Please design the top platform of a classroom balancing robot. It carries up to 0.5 kg of pupils' project parts, on a clear, flat area of at least 110 x 45 mm, and the boards beneath should stay visible.

Dimensions are from the platform's centre, with the front at -y. It rests on four posts with M3 threads at (±65, ±32.5). A sensor plate below has a tab, 10 wide and 2.5 thick, centred at (0, -33.25). The tab reaches 3.55 above the platform's underside, must be held there, and may not stand above the top.

Two jumper plugs stand up through the platform at y 22.9 to 25.4, one at x -16.6 to -11.5 and the other at x -3.9 to 1.2. Their four 1.2 mm wires rise at y 15.5, between x -10 and -5. We build 2,000 robots a year.

The platform is clear acrylic, laser-cut from 4 mm sheet, so the boards stay visible and no tool is needed. At 4 mm the sensor plate's tab ends 0.45 mm below the top face.

The size is 140 x 80 mm, which leaves 5 mm from each post hole's centre to the end. One window, 24 x 15 mm, takes both plugs and all four wires. It sits at the rear, so the front stays clear: 124 mm between the screw heads and 52 mm from the front edge to the window.

With 4.9 N at the middle of the 130 mm span, the moment is 160 N mm. Less the window and the tab slot, 62 mm of width remains, and the stress is about 1 MPa.

CAD program (build123d, mm):

```python
"""Upper deck."""

from build123d import *

SIDES = (-1, 1)  # left, right; the front is -y
DECK_T = 4
DECK_DEPTH = 80
DECK_CORNER = 5
UPPER_DECK_L = 140
POST_X, POST_Y = 65, 32.5
M3_CLEAR = 3.4
JUMPER_WINDOW = (24, 15)
JUMPER_WINDOW_AT = (-7.5, 20)
SLOT_CORNER = 1
PLATE_T = 2.5
PLATE_BACK = -32
TAB_SLOT = (10.3, 2.9)
POSTS = [(i * POST_X, j * POST_Y) for i in SIDES for j in SIDES]

with BuildPart() as deck:
    with BuildSketch():
        RectangleRounded(UPPER_DECK_L, DECK_DEPTH, DECK_CORNER)
        with Locations(*POSTS):
            Circle(M3_CLEAR / 2, mode=Mode.SUBTRACT)
        with Locations(JUMPER_WINDOW_AT):
            RectangleRounded(*JUMPER_WINDOW, SLOT_CORNER, mode=Mode.SUBTRACT)
        with Locations((0, PLATE_BACK - PLATE_T / 2)):
            Rectangle(*TAB_SLOT, mode=Mode.SUBTRACT)
    extrude(amount=DECK_T)

result = deck.part
```
